The picture in a toy robot's head is thrown by a small bulb inside a turning drum, and this part carries the bulb in from the side. It passes through an 8.6 mm hole in a gear frame wall 1.5 mm thick; a pilot hole for one 2.2 mm screw lies 8.5 mm from the hole's axis. The bulb is 5.6 mm across and 14 long, draws 0.5 W, and its glass reaches about 80 °C; its middle must lie 26.5 mm in from the wall's outer face. Its two 1 mm wires arrive with a plug already fitted, about 6 mm wide. A repairer must be able to swap bulb and lead from outside with one screwdriver. 60,000 a year.

A tube with a flange lets the whole lamp unit be drawn out sideways after one screw. The tube is 8.4 mm across at the wall, an easy fit in its hole, and 23.5 mm long.

The bulb sits in a pocket 5.8 mm wide and 4 deep at the tip, bedded in silicone. A ledge stops it 19.5 mm from the wall, which puts the middle of the 14 mm glass at 26.5.

The plug cannot be threaded through the tube's 5 mm bore. A 1.4 mm slit therefore runs its full length and out through the flange, and the wires are laid in from the side.

It is injection moulded in nylon, PA6, which stays firm at 80 °C. The bore narrows toward the flange, so one core forms pocket, bore and slit, and no slide is needed. The flange is 1.5 mm thick, with an ear for the screw on the side away from the slit.

CAD program (build123d, mm):

```python
"""Lamp arm. Reaches through the gear frame into the drum. The bulb is bedded in it with silicone, and both are changed as one, with their plug.
Origin on the bulb's axis, against the frame."""

import math
from build123d import *

WALL = 1.5
PIN_DRAFT = 0.55  # on bosses, ribs and core pins
PLAY = 0.2
SMALL_CLEAR = 2.4
SMALL_BOSS = 4.6
Z = Vector(0, 0, 1)
LAMP_SCREW = -8.5
LAMP_TUBE = 8.4
LAMP_TUBE_LONG = 23.5
LAMP_FLANGE = 10
LAMP_SLIT = 1.4
BULB_D = 5.6
BULB_SEAT = 4


def tan(degrees):
    return math.tan(math.radians(degrees))


def bearing(start, end):
    return math.degrees(math.atan2(end[1] - start[1], end[0] - start[0]))


def level(z=0):
    return Plane.XY.offset(z)


def outline(plane, points, radius=0, inset=0):
    with BuildSketch(plane) as sketch:
        Polygon(*points, align=None)
        if inset:
            offset(amount=-inset, kind=Kind.INTERSECTION)
        if radius:
            fillet(sketch.vertices(), radius)
    return sketch.sketch


def oblong(plane, at, wide, high, radius=0):
    corners = [(at[0] + u * wide / 2, at[1] + v * high / 2) for u, v in ((-1, -1), (1, -1), (1, 1), (-1, 1))]
    return outline(plane, corners, radius)


def stadium(plane, start, end, wide):
    with BuildSketch(plane) as sketch:
        with Locations(((start[0] + end[0]) / 2, (start[1] + end[1]) / 2)):
            SlotCenterToCenter(math.dist(start, end), wide, rotation=bearing(start, end))
    return sketch.sketch


def peg(start, way, length, d, draft=0, mode=Mode.ADD):
    """A round boss on the piece in hand, d across at its start; it narrows by the draft."""
    with Locations(Plane(start, z_dir=way)):
        standing = dict(align=(Align.CENTER, Align.CENTER, Align.MIN), mode=mode)
        if draft:
            Cone(d / 2, d / 2 - length * tan(draft), length, **standing)
        else:
            Cylinder(d / 2, length, **standing)


def bore(start, way, depth, d, draft=0, lead=0):
    """A cored hole in the piece in hand, with a lead-in at its mouth."""
    peg(start, way, depth, d, draft, Mode.SUBTRACT)
    if lead:
        peg(start, way, 1.5 * lead, d + 2 * lead, 45, Mode.SUBTRACT)


with BuildPart() as arm:
    peg((0, 0, 0), Z, LAMP_TUBE_LONG, LAMP_TUBE, PIN_DRAFT)
    chamfer(arm.edges().group_by(Axis.Z)[-1], 0.3)
    peg((0, 0, 0), -Z, WALL, LAMP_FLANGE)
    extrude(stadium(level(), (0, 0), (LAMP_SCREW, 0), SMALL_BOSS + 1), -WALL)
    bore((LAMP_SCREW, 0, 0), -Z, WALL, SMALL_CLEAR)
    bore((0, 0, LAMP_TUBE_LONG), -Z, BULB_SEAT, BULB_D + PLAY, lead=0.3)
    bore((0, 0, LAMP_TUBE_LONG - BULB_SEAT), -Z, LAMP_TUBE_LONG - BULB_SEAT + WALL, BULB_D - 0.6, PIN_DRAFT)
    # the bulb's leads are laid in through a slit, with their plug on
    extrude(oblong(level(-WALL), (LAMP_FLANGE / 2, 0), LAMP_FLANGE - 2, LAMP_SLIT), WALL + LAMP_TUBE_LONG, taper=-PIN_DRAFT, mode=Mode.SUBTRACT)

result = arm.part
```
